Off the rails, a trolley stands on small floor rollers, and this bracket holds one beside a wheel; allow 920 N down and a 300 N side knock at the floor. From the axle's centre and the beam's outer face, the wheel's bearing housing passes through with a 56 mm spigot and clamps the bracket by four M6 screws on a 70 mm circle, its flange seated 24 mm out. The 44 mm roller turns 120 mm below the axle and 11 mm toward the trolley's near end, on an M6 shoulder screw seated 8 mm out. Low down, a guide shoe fills the space from 13 mm toward the trolley's middle, and the rail, from 108 mm below the axle, comes within 20.5 mm of the beam's face. Below the rail's top nothing may reach more than 7.5 mm behind that face, for check rails run there. An M5 lashing stud of 110 N points to the middle, 39 mm above the axle. Spray; 40 a year.

The side knock sets the section: 300 N, 100 mm below the top of the leg's window, is 30 N m, and the 920 N, 11 mm off the leg's middle, adds 10. The leg there keeps 20 mm of width at 24 mm thickness, 1920 mm³, so it sees about 23 MPa with the direct load.

Stainless 303 stands the spray without paint, which rollers and ballast would chip, and it mills well. Forty a year from plate need no casting pattern.

The head is 78 mm wide round the 56 mm bore and fills the 24 mm under the housing's flange, so the same four screws hold both. Below it the leg is offset toward the trolley's end. That brings it over the roller and leaves 6 mm to the shoe.

The roller sits in a pocket 47 mm across and 8 deep, which keeps it and its screw close to the rail: the screw's 10 mm shoulder and 5.5 mm head end 7.5 mm behind the beam's face, just at the check rails' limit. The leg's outer face is cut back 5 mm near the rail, to 19 mm, and clears it by 1.5. That still leaves 11 mm of thread for the roller's screw. The stud's M5 thread is in the head's edge.

The part in build123d (millimetres):

```python
"""Guide bracket B."""

import math
from build123d import *

GAUGE = 1435
FLANGEWAY = 38
RAIL_TOP = 34  # over the floor roller's foot, from which the heights here count
WHEEL_D = 216
AXLE_Y = 236
AXLE_Z = RAIL_TOP + WHEEL_D / 2
BEAM_X = (567, 687)
BRACKET_T = 24
SPIGOT_D = 56
SERVO_PCD = 70
BRACKET_HALF, BRACKET_Z, BRACKET_STEP, LEG_Y, FOOT_RELIEF = 39, (12, 197), 108, 229, (5, RAIL_TOP + 4)
STUD_Z = 181
FLOOR_ROLLER_D, FLOOR_ROLLER_Y, FLOOR_PIN, PIN_HEAD = 44, 247, 10, (13, 5.5)  # ISO 7379 shoulder screws, 8 across
ROLLER_RECESS = GAUGE / 2 - FLANGEWAY + FLOOR_PIN + PIN_HEAD[1] - BEAM_X[1]
PITCH = {2: 0.4, 3: 0.5, 4: 0.7, 5: 0.8, 6: 1, 8: 1.25, 9.525: 1.5875, 10: 1.5, 12: 1.5}
CLEAR = {3: 3.4, 4: 4.5, 5: 5.5, 6: 6.6, 8: 9, 10: 11}
X, Y, Z = Vector(1, 0, 0), Vector(0, 1, 0), Vector(0, 0, 1)
CUT = Mode.SUBTRACT
both = lambda half: (-half, half)
level = lambda points, z: [(x, y, z) for x, y in points]


def polar(r, angle):
    return r * math.cos(math.radians(angle)), r * math.sin(math.radians(angle))


def bolt_circle(d, count=4, start=45):
    return [polar(d / 2, start + k * 360 / count) for k in range(count)]


def facing(point, way, across=None):
    """A place whose z axis points along way."""
    return Location(Plane(point, x_dir=across, z_dir=way))


def outline(points):
    """A polygon; a third number rounds that corner."""
    area = sum(a[0] * b[1] - a[1] * b[0] for a, b in zip(points, points[1:] + points[:1]))
    with BuildSketch(mode=Mode.PRIVATE) as shape:
        Polygon(*[p[:2] for p in (points if area > 0 else points[::-1])], align=None)
        for p in points:
            if len(p) > 2 and p[2]:
                fillet(shape.vertices().sort_by_distance((p[0], p[1], 0))[0], p[2])
    return shape.sketch


def rectangle(us, vs, r=0):
    return [(us[0], vs[0], r), (us[1], vs[0], r), (us[1], vs[1], r), (us[0], vs[1], r)]


def prism(shape, axis, span, mode=Mode.ADD):
    """Extrudes an outline along X (drawn in y, z), Y (in x, z) or Z (in x, y)."""
    plane, way = {"X": (Plane.YZ, X), "Y": (Plane.XZ, Y), "Z": (Plane.XY, Z)}[axis]
    sketch = outline(shape) if isinstance(shape, list) else shape
    extrude(sketch.moved(Location(way * span[0]) * plane.location), amount=span[1] - span[0], dir=way, mode=mode)


def slab(xs, ys, zs, r=0, mode=Mode.ADD):
    prism(rectangle(xs, ys, r), "Z", zs, mode)


def rods(points, way, d, length, mode=Mode.ADD):
    with Locations(*[facing(p, way) for p in points]):
        Cylinder(d / 2, length, align=(Align.CENTER, Align.CENTER, Align.MIN), mode=mode)


def holes(points, way, d, depth):
    rods(points, way, d, depth, CUT)


def tapped(points, way, m, depth):
    """Blind threads: the drill goes three pitches deeper."""
    holes(points, way, m, depth)
    holes(points, way, round(m - PITCH[m], 1), depth + 3 * PITCH[m])


def make_guide_bracket_a():
    """The opposite hand, for front right and rear left; the last lines mirror it into this bracket, for front left and rear right.
    Its origin is on the axle, at the beam's face; y is up and z points outward."""
    half, leg, roller = BRACKET_HALF, AXLE_Y - LEG_Y, (AXLE_Y - FLOOR_ROLLER_Y, FLOOR_ROLLER_D / 2 - AXLE_Z, 0)
    foot, top, step = BRACKET_Z[0] - AXLE_Z, BRACKET_Z[1] - AXLE_Z, BRACKET_STEP - AXLE_Z
    with BuildPart() as part:
        prism([(-half, foot, 3), (leg, foot, 3), (leg, step, 9), (half, step, 3), (half, top, 12), (-half, top, 22)], "Z", (0, BRACKET_T))
        slab((-half + 11, leg - 9), (foot + 44, step - 8), (0, BRACKET_T), 7, CUT)
        slab(both(half), (foot, FOOT_RELIEF[1] - AXLE_Z), (BRACKET_T - FOOT_RELIEF[0], BRACKET_T), mode=CUT)  # clears the rail at 1425 gauge
        holes([(0, 0, 0)], Z, SPIGOT_D, BRACKET_T)
        holes(level(bolt_circle(SERVO_PCD), 0), Z, CLEAR[6], BRACKET_T)
        holes([roller], Z, FLOOR_ROLLER_D + 3, ROLLER_RECESS)  # keeps the roller and its pin inside the flangeway
        holes([roller], Z, 6, BRACKET_T)
        tapped([(half, STUD_Z - AXLE_Z, BRACKET_T / 2)], -X, 5, 11)
    return part.part


piece = make_guide_bracket_a()
plane = Plane.YZ

with BuildPart() as part:
    add(piece)
    mirror(about=plane, mode=Mode.REPLACE)

result = part.part
```
